In the base of a mobile robot, the fuses, relays and charging electronics stand upright behind the battery. This part carries them. Sizes are in mm, across from the robot's middle and up from the chassis's top face.

1. Units on the rear face, each held by two M4 screws: contactor at (±28, 154), safety relay at (-142, 101) and (-42, 101), main fuse at (82, 158) and (142, 158).
2. Two circuit boards on M3 standoffs: one with holes at 20 and 140 across, 21 and 101 up; one at -135 and -55 across, 16 and 66 up.
3. Two cable passages with 20 mm free bore, at (±56, 160).
4. Two M6 screws come up through the chassis at ±70 across, 16 ahead of the rear face.
5. Room: 340 wide, 191 high, and 28 ahead of the rear face, where the battery tray ends.
6. A 20 mm drain pipe stands upright in that room, at -38 across, its middle 16 ahead of the rear face.
7. Caster screws stand 5 up from the chassis at ±115 across, in line with the rear face.
8. Besides the leads in the two passages, nine, up to 6 thick, run over the plate under the ceiling, and six, up to 5 thick, run round its sides.

The units weigh under 1 kg, and the robot crosses sills. 100 a year.

Everything here hangs on one upright face and is fixed to one horizontal one, so a folded sheet is enough. I take 3 mm 5052, laser cut and folded, and leave it bare.

The face is 300 mm wide and ends 180 mm above the chassis, 11 mm under the ceiling. The outermost screw, at 142 mm, keeps 8 mm to the edge. The lower edge is 8 mm up, 3 mm above the caster screws. Since leads pass the top and the sides, all cut edges are brushed round by 0.2 to 0.5 mm before folding.

Two tabs, 30 mm wide, fold forward as feet at the chassis screws. They reach 25 mm and so stop 3 mm short of the battery tray. Folding them away from the units keeps the rear face free.

All threads are pressed in: M6 clinch nuts in the feet, M4 clinch nuts for the units and standoffs for the boards. So no screw needs a loose nut behind the plate. The cable holes are 26 mm, which leaves 3 mm all round for a grommet.

The drain pipe passes 7 mm beside one foot and 3 mm ahead of the sheet. The safety relay's nut at -42 mm stands 2 mm out of the sheet, which leaves 1 mm. An M4 x 8 screw through the relay's 2 mm ear would end 3 mm out, only 0.3 mm from the pipe. So this screw needs a 0.8 mm washer under its head, and then keeps 1 mm too.

The part in build123d (millimetres):

```python
"""Power plate. Its rear face is z = 0, x runs across from the robot's middle, and y is the height above the floor; the chassis's top face is at y = 104."""

from build123d import *

PLATE = 3  # thickness of this plate
HEAVY = 4  # thickness of the chassis
CLINCH_HOLE = {4: 5.4, 5: 6.4, 6: 8.7}  # holes for self-clinching nuts
STANDOFF_HOLE = 4.2
CHASSIS_Z = 100  # the chassis's underside, above the floor
CHASSIS_TOP = CHASSIS_Z + HEAVY
BULKHEAD_X, BULKHEAD_FOOT, BULKHEAD_TAB, BULKHEAD_SCREW = 175, 25, 30, (159, 70)
POWER_PLATE_TOP = 284
FUSE_BOARD = (130, 90)
CHARGE_BOARD = (90, 60)
BOARD_HOLE_IN = 5
FUSE_BOARD_AT = (80, 165)
CHARGE_BOARD_AT = (-95, 145)
EAR = 10
CONTACTOR = (46, 40, 42)
SAFETY_RELAY = (90, 45, 23)
MAIN_FUSE = (50, 24, 25)
CONTACTOR_AT, SAFETY_RELAY_AT, MAIN_FUSE_AT = (0, 258), (-92, 205), (112, 262)
GROMMET_HOLE = 26
POWER_GROMMETS = [(s * 56, 264) for s in (-1, 1)]
SIDES = (-1, 1)


def aim(at, way):
    """A place whose z axis points along way."""
    return Plane(origin=at, z_dir=way).location


def inward(x, y, z):
    """A place that points along y, which is up on this part."""
    return aim((x, y, z), (0, 1, 0))


def board_holes(size, at=(0, 0)):
    return [(at[0] + i * (size[0] / 2 - BOARD_HOLE_IN), at[1] + s * (size[1] / 2 - BOARD_HOLE_IN)) for i in SIDES for s in SIDES]


def ears(units):
    """The screws of cased units, each given as (size, place on its plate)."""
    return [place * Pos(i * (size[0] + EAR) / 2, 0) for size, place in units for i in SIDES]


POWER_UNITS = [(CONTACTOR, Pos(*CONTACTOR_AT)), (SAFETY_RELAY, Pos(*SAFETY_RELAY_AT)), (MAIN_FUSE, Pos(*MAIN_FUSE_AT))]


def strip(path, t, r=None):
    """The section of a bent sheet: path runs along the middle of the metal; the inside radius is r, or t."""
    r = r or t
    points = [Vector(*p) for p in path]
    lefts = [Vector(a.Y - b.Y, b.X - a.X).normalized() for a, b in zip(points, points[1:])]
    mitres = [(a + b) * (t / 2 / (1 + a.dot(b))) for a, b in zip([lefts[0], *lefts], [*lefts, lefts[-1]])]
    face = Face(Wire.make_polygon([p + m for p, m in zip(points, mitres)] + [p - m for p, m in zip(points, mitres)][::-1]))
    for p, m, a, b in zip(points[1:], mitres[1:], lefts, lefts[1:]):
        inside = m if a.cross(b).Z > 0 else -m
        for corner, radius in ((p + inside, r), (p - inside, r + t)):
            face = face.fillet_2d(radius, [face.vertices().sort_by_distance(corner)[0]])
    return face if face.normal_at().Z > 0 else -face


def holes(d, places, depth=None):
    """Holes in the piece being built: through it all, or so deep to either side of each place."""
    with Locations(*places):
        Hole(d / 2, depth)


width = 300
top = POWER_PLATE_TOP
nuts = ears(POWER_UNITS)
standoffs = board_holes(FUSE_BOARD, FUSE_BOARD_AT) + board_holes(CHARGE_BOARD, CHARGE_BOARD_AT)
windows = POWER_GROMMETS

root = CHASSIS_TOP + 2 * PLATE + 2
with BuildPart() as plate:
    with BuildSketch(Plane.XY.offset(-PLATE)):
        with Locations((0, (root + top) / 2)):
            RectangleRounded(width, top - root, 5)
    extrude(amount=PLATE)
    foot = CHASSIS_TOP + PLATE / 2
    for s in SIDES:
        tab = Plane.YZ.offset(s * BULKHEAD_SCREW[1]) * strip([(root + 5, -PLATE / 2), (foot, -PLATE / 2), (foot, -BULKHEAD_FOOT)], PLATE)
        extrude(tab, amount=BULKHEAD_TAB / 2, both=True)
    holes(CLINCH_HOLE[6], [inward(s * BULKHEAD_SCREW[1], foot, BULKHEAD_SCREW[0] - BULKHEAD_X) for s in SIDES], PLATE)
    holes(STANDOFF_HOLE, standoffs)
    holes(GROMMET_HOLE, windows)
    if nuts:
        holes(CLINCH_HOLE[4], nuts)

result = plate.part
```
